Needed: the driven side of a robot's forearm, 5 a year. It is turned by a steel hub at the elbow.

- Datum: the elbow's axis, x along the forearm.
- The hub's flange is 30 mm across and lies on the inner face. It has four M3 threads on a 22 mm circle, square to the forearm. The flange is 5 mm thick and can be drilled elsewhere. Its 8 mm shaft stands 3 mm proud of the flange.
- The forearm continues from four M3 threaded posts at x = 80 and 94, y = ±14, level with the hub.
- Peak torque is 7 N m and reverses often. Any slip at the hub would upset the arm's aim, so screw friction may not be relied on.
- Dry indoor air.

Since friction doesn't count, the torque needs a positive path. Two 3 mm dowels on the 22 mm circle, between the screws, each carry 7 / 0.022 = 318 N. A 3 mm plate keeps 2.7 mm behind the holes' lead-ins, so the bearing pressure is 318 / 8.1 = 39 MPa, and 5052 sheet holds that without a thicker boss.

For reversing torque the dowels must fit without slop. They are pressed into the hub and slip into 3.02 mm holes here. Hub and plate are screwed together, drilled and reamed through both to 2.98 mm, so the spacing agrees. Then they are parted, and the plate's two holes alone are reamed out to 3.02 mm. Small lead-ins on the inner face guide the pins.

The rest is laser-cut: 119 x 40 mm, with an 8.2 mm hole for the shaft and eight 3.4 mm screw holes. The hub's face and the posts are level, so the plate stays flat, and all its screws are reached from outside.

The model, in build123d:

```python
"""Tall fore cheek."""

from collections import namedtuple
from math import cos, radians, sin
from build123d import *

SHEET = 3  # thickness of the plate
CLEAR = {3: 3.4, 4: 4.5, 5: 5.5}  # clearance holes, by thread
DOWEL_FREE = 3.02
CSK_D = 6.8  # countersink for an M3 head
FLAT = {4: 0.5, 6: 0.5, 8: 1}  # depth of a D-shaft's flat, by its diameter
BOND = 0.04  # play of a bearing's seat, for retaining compound
LEAD_IN = 0.3  # chamfer at the mouth of a bore or seat, and on a shaft's end
TOP = (Align.CENTER, Align.CENTER, Align.MAX)
FLIP = Rot(180, 0, 0)
Worm = namedtuple("Worm", "nose back width thick can_d can_l shaft screw holes")
SMALL = Worm(15, 31, 32, 26, 24.4, 32, 6, 3, [(x, y) for x in (9, -24) for y in (-9, 9)])  # type 4632
Hub = namedtuple("Hub", "bore d pcd boss")
SMALL_HUB, ELBOW_HUB, SHOULDER_HUB = Hub(6, 24, 16, 12), Hub(8, 30, 22, 14), Hub(8, 27, 20, 14)
IDLER_D = 13
POT_SCREW = 12
POT_SCREWS = [(s * POT_SCREW, 0) for s in (-1, 1)]
Link = namedtuple("Link", "length cheek_w heel cheek_end splice_x splice_y plate_w nose hub motor")
TALL_FORE = Link(154, 40, 18, 101, (80, 94), 14, 40, 22, ELBOW_HUB, SMALL)


def polar(r, angle):
    return r * cos(radians(angle)), r * sin(radians(angle))


def square(pcd):
    """Four places on a circle, square to the axes."""
    return [polar(pcd / 2, a) for a in (45, 135, 225, 315)]


def sized(points, d):
    return [(x, y, d) for x, y in points]


def blank(span, holes=(), corner=1.5):
    """A rectangle (x0, x1, y0, y1) with round holes (x, y, d)."""
    x0, x1, y0, y1 = span
    with BuildSketch() as face:
        with Locations(((x0 + x1) / 2, (y0 + y1) / 2)):
            RectangleRounded(x1 - x0, y1 - y0, corner)
        for x, y, d in holes:
            with Locations((x, y)):
                Circle(d / 2, mode=Mode.SUBTRACT)
    return face.sketch


def plate(span, holes=(), thickness=SHEET, corner=1.5, sunk=()):
    """A flat plate on z = 0; sunk: M3 holes countersunk from the top."""
    face = blank(span, holes, corner)
    with BuildPart() as part:
        extrude(face, thickness)
        for x, y in sunk:
            with Locations((x, y, thickness)):
                CounterSinkHole(CLEAR[3] / 2, CSK_D / 2, counter_sink_angle=90)
    return part.part


def with_lead_in(piece, mouth, d):
    """Chamfers the mouth of a bore; the mouth's z points out of the metal."""
    flat = FLAT.get(d, LEAD_IN)
    with BuildPart() as part:
        add(piece)
        with Locations(mouth):
            Cone(d / 2 - flat, d / 2 + LEAD_IN, flat + LEAD_IN, align=TOP, mode=Mode.SUBTRACT)
    return part.part


def with_lead_ins(piece, holes, top=None):
    """Chamfers holes (x, y, d) in the face z = 0, or in the face z = top."""
    for x, y, d in holes:
        piece = with_lead_in(piece, Pos(x, y, top) if top else Pos(x, y) * FLIP, d)
    return piece


def hub_dowels(hub):
    """A hub on an 8 mm shaft passes its torque through two dowels, which lie between its screws."""
    return [(0, s * hub.pcd / 2) for s in (-1, 1)] if hub.bore > SMALL_HUB.bore else []


def splice(link):
    return [(x, s * link.splice_y) for x in link.splice_x for s in (-1, 1)]


def splice_dowels(link):
    """Dowels between the posts' screws, for the forearm's other side only; this part has none there."""
    return [(sum(link.splice_x) / 2, s * link.splice_y) for s in (-1, 1)]


def hub_holes(hub):
    """A pilot for the shaft, and four screws: tapped where the hub sits outside."""
    return [(0, 0, hub.bore + 0.2)] + sized(square(hub.pcd), 3 if hub is SHOULDER_HUB else CLEAR[3])


IDLER_SEAT = IDLER_D + BOND
IDLER_HOLES = [(0, 0, IDLER_SEAT)] + sized(POT_SCREWS, 3)


def cheek(link, driven):
    span, screws = (-link.heel, link.cheek_end, -link.cheek_w / 2, link.cheek_w / 2), sized(splice(link), CLEAR[3])
    dowels = sized(hub_dowels(link.hub) if driven else splice_dowels(link), DOWEL_FREE)
    if driven:
        return with_lead_ins(plate(span, hub_holes(link.hub) + screws + dowels), dowels, SHEET if link.hub is SHOULDER_HUB else None)
    return with_lead_ins(with_lead_in(plate(span, IDLER_HOLES + screws + dowels), FLIP, IDLER_SEAT), dowels, SHEET)


result = cheek(TALL_FORE, True)
```
